Design the rib that supports the outer part of a drone's tailplane, 215 mm from the middle on each side.

Datum: the straight trailing edge; distances run forward.
- Leading edge at 165 mm here. The skins are 0.5 mm sheet, about 15.5 mm apart inside at the spar. A 0.5 mm strip lines the leading edge.
- The spar is an 8 mm carbon tube at 142 mm, on the chord plane. It ends 220 mm from the middle and is slid through sideways.
- Foam stringers 3 mm thick at 116 and 88 mm stand in the lower skin and can be notched from above.
- The elevator's front spar has its forward face at 63.5 mm; the rib bonds to it.
- Air load about 3 N at 20 m/s. Mass at the tail has to be balanced at the nose.
- Two per aircraft, 240 a year.

Three newtons would let almost any sheet do, so mass and glue area decide. I use 3 mm plywood, laser-cut: wide enough to bond to 0.5 mm skins and to the carbon tube.

The rib is about 100 mm long. It starts inside the leading-edge strip and stops square at 63.5 mm against the elevator's spar, since the elevator needs the space behind.

The tube passes through an 8.2 mm hole, which leaves 0.1 mm all round for glue. About 3 mm of wood remains above the hole and 4 mm below. That closed ring holds the rib on the tube while the tailplane is put together.

The two stringer slots are 3.2 mm wide, open downward and reach about half the depth, so rib and stringer lose nearly equal height at each crossing.

The part in build123d (millimetres):

```python
"""Outer tail rib."""

import math
from bisect import bisect
from typing import NamedTuple
from build123d import *

GLUE = 0.06
PLY = 3
THICK_PLY = 6
INCIDENCE = 2.3  # the wing's flat underside lies level
WING_FOIL = {1: ([(0, 0.042), (0.15, 0.105)], 0.42, 0.68, 0.185), -1: ([(0, 0.028)], 0.08, 0.27, math.tan(math.radians(INCIDENCE)))}
TAIL_FOIL = {1: ([(0, 0.03), (0.15, 0.062)], 0.42, 0.58, 0.1), -1: ([(0, 0.028)], 0.09, 0.27, 0.065)}
ROOT_CHORD, END_CHORD, END_TE = 330, 224, -52
PANEL = 1065  # root to the tip piece
SKIN = 0.7
EDGE = 0.9  # half the trailing edge's thickness
WING_ROWS = [(0, -ROOT_CHORD, 0), (PANEL, END_TE - END_CHORD, END_TE)]
TAIL_ROWS = [(0, -218, 0, 1), (340, -135, 0, 1)]
TAIL_SKIN = 0.5
TAIL_RIB_XS = (105, 215)
TAIL_TUBE, TAIL_TUBE_Y = (8, 6, 440), -142
TAIL_BLOCK_W = 20
BOOM_X, BOOM_RIB_GAP = 325, 64
STRINGER_T = 3
STRINGER_NECK = 4
TAIL_STRINGERS = [(-152, 11, 213), (-116, 11, 283), (-88, 11, 283)]
NOSE_LAP, NOSE_STRIP = 10, 0.5  # the formed strip inside each leading edge, on which both skins lap


class Surface(NamedTuple):
    """A control surface cut from the flat rear of an aerofoil, hinged at the upper skin, with its servo in the lower."""
    foils: dict
    rows: list
    wall: float
    x0: float
    x1: float
    hinge_y: float
    servo_x: float
    hand: int  # 1: the servo lies toward -x of its arm
    up: float
    down: float


AILERON = Surface(WING_FOIL, WING_ROWS, SKIN, 552, 1040, -102, 757, 1, 22, 28)
ELEVATOR = Surface(TAIL_FOIL, TAIL_ROWS, TAIL_SKIN, -282, 282, -50, -28, 1, 22, 22)
RIB_XS = (150, BOOM_X - BOOM_RIB_GAP / 2, BOOM_X + BOOM_RIB_GAP / 2, AILERON.x0 - PLY, 690, 865, AILERON.x1 + PLY)
REAR_SPAR = 12


def row_at(rows, at):
    """The row between two rows of a table, by its first column."""
    k = min(max(bisect(rows, at, key=lambda r: r[0]), 1), len(rows) - 1)
    a, b = rows[k - 1], rows[k]
    return [u + (v - u) * (at - a[0]) / (b[0] - a[0]) for u, v in zip(a, b)]


def foil_points(foil, lead, trail, thick=1.0, edge=EDGE, inset=0.0):
    """Points (y, height) of one side of an aerofoil: its Bezier polygon, the end of its flat, and its blunt trailing edge. inset gives the inside of a skin."""
    nose, aim, end, slope = foil
    chord = trail - edge / 2 - lead
    points = [(lead, 0), *((lead + t * chord, h * chord * thick + edge) for t, h in [*nose, *((t, slope * (1 - t)) for t in (aim, end, 1))]), (trail, 0)]
    ways = [Vector(b[0] - a[0], b[1] - a[1]).normalized() for a, b in zip(points, points[1:])]
    inward = [Vector(w.Y, -w.X) for w in [ways[0], *ways, Vector(-ways[-1].X, ways[-1].Y)]]
    shifts = [(a + b) * (inset / (1 + a.dot(b))) for a, b in zip(inward, inward[1:])]
    return [(p[0] + s.X, p[1] + s.Y) for p, s in zip(points, shifts)]


def foil_z(foils, rows, side, x, y, inset=0.0):
    """Height of an aerofoil's upper or lower skin over a point of its plan."""
    points = foil_points(foils[side], *row_at(rows, x)[1:], inset=inset)
    curve = Edge.make_bezier(*points[:-2])
    return side * row_at([tuple(curve @ (k / 120)) for k in range(121)] + [points[-2]], y)[1]


def skin_z(s, side, x, y, inset=0.0):
    return foil_z(s.foils, s.rows, side, x, y, inset)


def foil_room(foils, sizes, inset, end=None, point=lambda y, z: (y, z)):
    """The section inside an aerofoil's skins, cut off at end or where it gets thinner than 2.5."""
    upper, lower = (foil_points(foils[side], *sizes, inset=inset) for side in (1, -1))
    if end is None:
        end = row_at([(row_at(upper[-3:-1], y)[1] + row_at(lower[-3:-1], y)[1], y) for y in (sizes[1], sizes[0])], 2.5)[1]
    edges = []
    for side, points in ((1, upper), (-1, lower)):
        nose = Edge.make_bezier(*(point(y, side * h) for y, h in points[:-2]))
        if end > points[-3][0]:
            edges.append([nose, Edge.make_line(nose @ 1, point(end, side * row_at(points[-3:-1], end)[1]))])
        else:
            edges.append([nose.trim(0, row_at([((nose @ (k / 200)).X, k / 200) for k in range(201)], end)[1])])
    face = Face(Wire([*edges[0], Edge.make_line(edges[0][-1] @ 1, edges[1][-1] @ 1), *edges[1][::-1]]))
    return -face if face.normal_at().Z < 0 else face


def rib_thickness(x):
    return THICK_PLY if x in RIB_XS[1:3] else PLY


def stringer_edge(s, side, x, y):
    return side * min(side * skin_z(s, side, x, y + k * STRINGER_T / 2, s.wall + GLUE) for k in (-1, 1))


def stringer_lap(s, x, y):
    """Height at which a rib and a stringer are halved together."""
    low, high = (stringer_edge(s, side, x, y) for side in (-1, 1))
    return low + (STRINGER_NECK if x in RIB_XS[1:3] else min(2 * STRINGER_NECK, (high - low) / 2))


def rib_notches(s, x, stringers):
    """What a rib gives up to the nose strip and the stringers."""
    sizes = row_at(s.rows, x + rib_thickness(x) / 2)[1:]
    with BuildSketch(mode=Mode.PRIVATE) as notches:
        with Locations((sizes[0], 0)):
            Rectangle(2 * NOSE_LAP + 2, 60)
        add(foil_room(s.foils, sizes, s.wall + NOSE_STRIP + 2 * GLUE), mode=Mode.SUBTRACT)
        for y, x0, x1 in stringers:
            if x0 < x < x1:
                with Locations((y, stringer_lap(s, x, y) + 0.1)):
                    Rectangle(STRINGER_T + 0.2, 30, align=(Align.CENTER, Align.MAX))
    return notches.sketch


def tail_section(x, inset=GLUE):
    with BuildSketch(mode=Mode.PRIVATE) as rib:
        add(foil_room(TAIL_FOIL, row_at(TAIL_ROWS, x)[1:], TAIL_SKIN + inset, ELEVATOR.hinge_y - REAR_SPAR - PLY / 2 if x < ELEVATOR.x1 else None))
        if x > TAIL_BLOCK_W:
            add(rib_notches(ELEVATOR, x - PLY / 2, TAIL_STRINGERS), mode=Mode.SUBTRACT)
        if x < TAIL_TUBE[2] / 2:
            with Locations((TAIL_TUBE_Y, 0)):
                Circle(TAIL_TUBE[0] / 2 + 0.1, mode=Mode.SUBTRACT)
    return rib


sketch = tail_section(TAIL_RIB_XS[1] + PLY / 2)
thickness = PLY

with BuildPart() as part:
    extrude(sketch.sketch, amount=thickness / 2, both=True)

result = part.part
```
